- Ties one leg of a robot's carrying handle to a cross member under the deck. 400 a year.
- Datum: the leg's inner face, level with the cross member's underside; x inward, z down, y along the leg's width.
- Leg: steel, 70 mm wide and 4 mm thick, ending at z 48, with 6.6 mm holes at z 35, y ±23. Screws come from the outer side, and nobody can hold a nut inside.
- Cross member: two M6 studs pointing down at x 21, y ±23. Its web is cut away up to x 7, and its sides stand 96 mm apart.
- The leg may sit up to 1 mm off its place along x.
- Lifting pulls the leg up with 195 N.
- Inside the body; occasional damp.

A leg that misses its place by a millimetre must not be bent when the screws are tightened, so the piece between it and the cross member has to give way. I make it an angle whose holes for the studs are slots, 3 mm longer than they are wide. It slides until it lies flat on the leg, and then its nuts are tightened.

Lifting presses the top flange up against the web's edge and tips its inner end down, so the studs have to hold it as well as locate it. The pull acts 9 mm from the web's edge: 195 × 9 = 1.8 N m on a 70 × 3 mm section, or 17 MPa. The studs stand 14 mm behind that edge and take 195 × 9 / 14 = 125 N between them, which is little for two M6.

S355 at 3 mm is laser-cut, bent once and zinc-plated. The upright flange is 48 mm deep and matches the leg's end. Its two 8.7 mm holes take pressed-in M6 nuts, so the screws can be driven from outside alone. The top flange reaches 35 mm inward, past the studs.

The model, in CadQuery:

```python
"""Cleat. The origin is the brief's datum, but here x runs outward and z up, so the brief's x and z are negative.
Constants that end in _X and _Z are places on the robot, from its middle and from the ground."""

import math
import cadquery as cq


def tan(degrees):
    return math.tan(math.radians(degrees))


SHEET, STRIP, PLATE = 2, 3, 4  # deck and cross member; cleat; leg. The bend radius is the thickness, where no other is given
CLEAR = {3: 3.4, 4: 4.5, 5: 5.5, 6: 6.6, 8: 9}
CLINCH = {4: (5.4, 7.9, 2), 5: (6.4, 8.7, 2), 6: (8.7, 11, 4)}  # self-clinching nuts: hole, body, height
DECK_Z = 350
DECK_WASHER = (5.3, 15, 2)  # DIN 7349, under the deck: as thick as the cross member's web, so WALL_TOP is also the height of the web's underside
WALL_TOP = DECK_Z - SHEET - DECK_WASHER[2]
FRONT_BRIDGE_X = 247
FRONT_BRIDGE_W = 70
BOLT_Y = 23
LEG_END_Z = 298
LEG_BOLT_Z = 311
CLEAT_L, CLEAT_STUD_X, CLEAT_SLIDE = 35, 222, 3  # the cleats slide to meet the legs before their nuts are tightened


def setback(angle, t=SHEET, r=None):
    """From the corner of two outer faces to where the bend begins."""
    return ((r or t) + t) * tan(angle / 2)


at, back = (FRONT_BRIDGE_X - PLATE, 0, WALL_TOP), setback(90, STRIP)
tab_end = LEG_END_Z - at[2]

slots = (
    cq.Workplane("XY")
    .pushPoints([(CLEAT_STUD_X - at[0], y) for y in (-BOLT_Y, BOLT_Y)])
    .slot2D(CLEAT_SLIDE + CLEAR[6], CLEAR[6])
    .extrude(-STRIP)
)
nut_holes = (
    cq.Workplane("YZ")
    .pushPoints([(y, LEG_BOLT_Z - at[2]) for y in (-BOLT_Y, BOLT_Y)])
    .circle(CLINCH[6][0] / 2)
    .extrude(-STRIP)
)

cleat = (
    cq.Workplane("XZ")
    .moveTo(-CLEAT_L, 0)
    .lineTo(-back, 0)
    .tangentArcPoint((0, -back), relative=False)
    .lineTo(0, tab_end)
    .lineTo(-STRIP, tab_end)
    .lineTo(-STRIP, -back)
    .tangentArcPoint((-back, -STRIP), relative=False)
    .lineTo(-CLEAT_L, -STRIP)
    .close()
    .extrude(FRONT_BRIDGE_W / 2, both=True)
    .edges("|Z and <X")
    .fillet(5)
    .edges("|X and <Z")
    .fillet(5)
    .cut(slots)
    .cut(nut_holes)
)

result = cleat
```
